Battery modules, 434 mm wide, 88 mm deep and 43 kg, are slid by hand into a cabinet, one behind another. A guide on each side keeps them in line; this is the right one, and the left one mirrors it. Sizes count from the bay's middle, the door's face and the top of a cross bearer.

- A module may arrive 25 mm off line, and mustn't wedge if it twists.
- Pushing it back into line takes 0.3 × 422 = 127 N, say 130, with friction estimated.
- The bearer lies at a depth of 32.3 to 54.5 mm. In front of it a sill plate, level with its top, reaches 235 mm from the middle.
- Behind the bearer the floor lies 22.2 mm lower, and is open from 128 to 258 mm.
- The back sheet is at 298.5 mm. A rear panel stands before it at 288 mm; its lower edge is 8.3 mm above the bearer's top.
- 1,000 are needed a year.

Wedging decides where the guiding face stands. A module's diagonal is √(434² + 88²) = 442.8 mm, so the face lies 221.5 mm from the middle and the pair stand 443 apart.

The front is flared by 20° from a depth of 76 mm. That gains 21 mm, which with 4.5 mm of play takes in a module 25 mm off line.

I use 4.76 mm S235, laser cut, folded once, welded in and powder coated. On edge it is 25 mm high and spans 216 mm from the bearer to its rear foot. A push of 130 N in the middle gives 130 × 216 / 4 = 7,020 N·mm, or 74 MPa on 94 mm³, well below the yield of 235.

The lower edge is cut away over the first 41 mm, where it passes over the bearer, then drops 9 mm behind it. The last 28 mm reach down to the floor, and their top is lowered to pass 2.3 mm under the rear panel.

CAD program (build123d, mm):

```python
"""Right guide. A flat on edge from the sill to the back, flared at the front; x = 0 is its guiding face, z = 0 the bearer's top."""

from math import radians, tan
from build123d import *

T = 1.52
SHEET_CORNER = 5
DEPTH = 300
TUBE_W = 22.225
BACK_Y = DEPTH - T
GUIDE_T = 4.76
GUIDE_R = 5
GUIDE_H, GUIDE_DROP, GUIDE_NOSE = 16, 9, 41  # above and below the bearer's top; the length that lies over the bearer and in front of it
GUIDE_TIP_Y, GUIDE_BEND_Y, GUIDE_FLARE = 18, 76, 20  # the flare, in degrees, takes in a module that is 25 off line
GUIDE_STEP = (28, 10)  # its rear end stands on the floor and passes under the rear panel


def folded(points, t, r, plane=Plane.XY):
    """The section of a sheet t thick, bent at the corners of its middle line with the inner radius (or radii) r."""
    path = [Vector(p) for p in points]
    ways = [(b - a).normalized() for a, b in zip(path, path[1:])]
    half = [Vector(-w.Y, w.X) * t / 2 for w in ways]
    radii = r if isinstance(r, list) else [r] * (len(path) - 2)
    with BuildSketch(plane) as section:
        with BuildLine():
            for side in (1, -1):
                last = path[0] + half[0] * side
                for k, radius in enumerate(radii):
                    setback = (radius + t / 2) * tan(radians(ways[k].get_angle(ways[k + 1]) / 2))
                    start = path[k + 1] - ways[k] * setback + half[k] * side
                    if (start - last).length > 1e-6:
                        Line(last, start)
                    last = path[k + 1] + ways[k + 1] * setback + half[k + 1] * side
                    TangentArc(start, last, tangent=ways[k])
                Line(last, path[-1] + half[-1] * side)
            for k in (0, -1):
                Line(path[k] + half[k], path[k] - half[k])
        make_face()
    return section.sketch


DOWN = (Align.CENTER, Align.CENTER, Align.MAX)

h = GUIDE_T / 2
tip, bend = Vector(h + (GUIDE_BEND_Y - GUIDE_TIP_Y) * tan(radians(GUIDE_FLARE)), GUIDE_TIP_Y), Vector(h, GUIDE_BEND_Y)
with BuildPart() as guide:
    extrude(folded([tip, bend, (h, BACK_Y)], GUIDE_T, GUIDE_R, Plane.XY.offset(GUIDE_H)), GUIDE_H + GUIDE_DROP, dir=(0, 0, -1))
    with Locations(Plane(tip, x_dir=bend - tip)):
        Box(2 * GUIDE_NOSE, 2 * GUIDE_T, GUIDE_DROP, align=DOWN, mode=Mode.SUBTRACT)
    with Locations((h, BACK_Y, GUIDE_H)):
        Box(2 * GUIDE_T, 2 * GUIDE_STEP[0], GUIDE_STEP[1], align=DOWN, mode=Mode.SUBTRACT)
    with Locations((h, BACK_Y - GUIDE_STEP[0] / 2)):
        Box(GUIDE_T, GUIDE_STEP[0], TUBE_W, align=DOWN)
    top = guide.edges().group_by(Axis.Z)[-1].sort_by(Axis.Y)
    fillet([top[0], top[-1]], SHEET_CORNER)

result = guide.part
```
